An encoder's code disc, 42 mm across, 0.6 mm thick and with a 14.04 mm bore, must be carried on the tail of a motor shaft so that its front face lies 0.7 mm behind the shaft's shoulder. From that shoulder a 7.98 mm stub runs 8.8 mm to the rear, with a flat 3.5 mm from the axis between 3.8 and 8.8 mm for an M3 x 5 set screw; a circuit board lies 2.1 mm in front of the shoulder and the cover 10.8 mm behind it. The disc turns at up to 1,700 rpm in front of a reader that tolerates only a few tenths of a millimetre, and the assembler pushes it on from behind. Yearly need: 20,000.

The reader's narrow tolerance means that the disc's seat must run true to the bore. Bore, pilot and seat are therefore turned in one chucking from 6061-T6 bar, and only the set screw's hole follows in a jig.

The front face stops on the shaft's shoulder. A 14 mm pilot, 1.3 mm long, centres the disc, which is bonded against a 24 mm flange; 1.3 − 0.6 puts its front at the required 0.7 mm. The bore is 8 mm, a sliding fit with 0.02 mm of play on the stub.

Behind the flange an 18 mm body gives the M3 thread a 5 mm wall, and the 5 mm screw ends 0.5 mm below the surface. Its hole sits 5.6 mm from the front, so the screw lands wholly on the flat. The part is 8.5 mm long and stays 2.3 mm clear of the cover.

CAD program (build123d, mm):

```python
"""Disc hub."""

from build123d import *

LEAD_IN = 0.5
HUB_BORE, HUB_PILOT_D, HUB_PILOT_L, HUB_FLANGE_D, HUB_FLANGE_T, HUB_D, HUB_L = 8, 14, 1.3, 24, 1.5, 18, 8.5
SET_SCREW_AT = 5.6
UP = (Align.CENTER, Align.CENTER, Align.MIN)


def rounded(corners, z=0):
    """A face through corners (x, y, radius) at height z."""
    anticlockwise = sum(a[0] * b[1] - a[1] * b[0] for a, b in zip(corners, corners[1:] + corners[:1])) > 0
    with BuildSketch(Plane.XY.offset(z)) as sketch:
        Polygon(*[c[:2] for c in (corners if anticlockwise else corners[::-1])], align=None)
        for radius in sorted({c[2] for c in corners} - {0}):
            spots = [Vector(x, y) for x, y, r in corners if r == radius]
            fillet([v for v in sketch.vertices() if any((Vector(v) - s).length < 1e-4 for s in spots)], radius)
    return sketch.sketch


def lathe_section(points):
    """A half section to revolve about z, through corners (radius, z) or (radius, z, fillet)."""
    return Plane.XZ * rounded([(*p, 0)[:3] for p in points])


bore, seat, back = HUB_BORE / 2, HUB_PILOT_L, HUB_PILOT_L + HUB_FLANGE_T
with BuildPart() as part:
    pilot = [(bore, 0.3), (bore + 0.3, 0), (HUB_PILOT_D / 2 - 0.3, 0), (HUB_PILOT_D / 2, 0.3), (HUB_PILOT_D / 2, seat)]
    body = [(HUB_D / 2, back), (HUB_D / 2, HUB_L - LEAD_IN), (HUB_D / 2 - LEAD_IN, HUB_L), (bore, HUB_L)]
    revolve(lathe_section([*pilot, (HUB_FLANGE_D / 2, seat), (HUB_FLANGE_D / 2, back), *body]), Axis.Z)
    with Locations(Location((0, 0, SET_SCREW_AT), (0, -90, 0))):
        Cylinder(3 / 2, HUB_D, align=UP, mode=Mode.SUBTRACT)

result = part.part
```
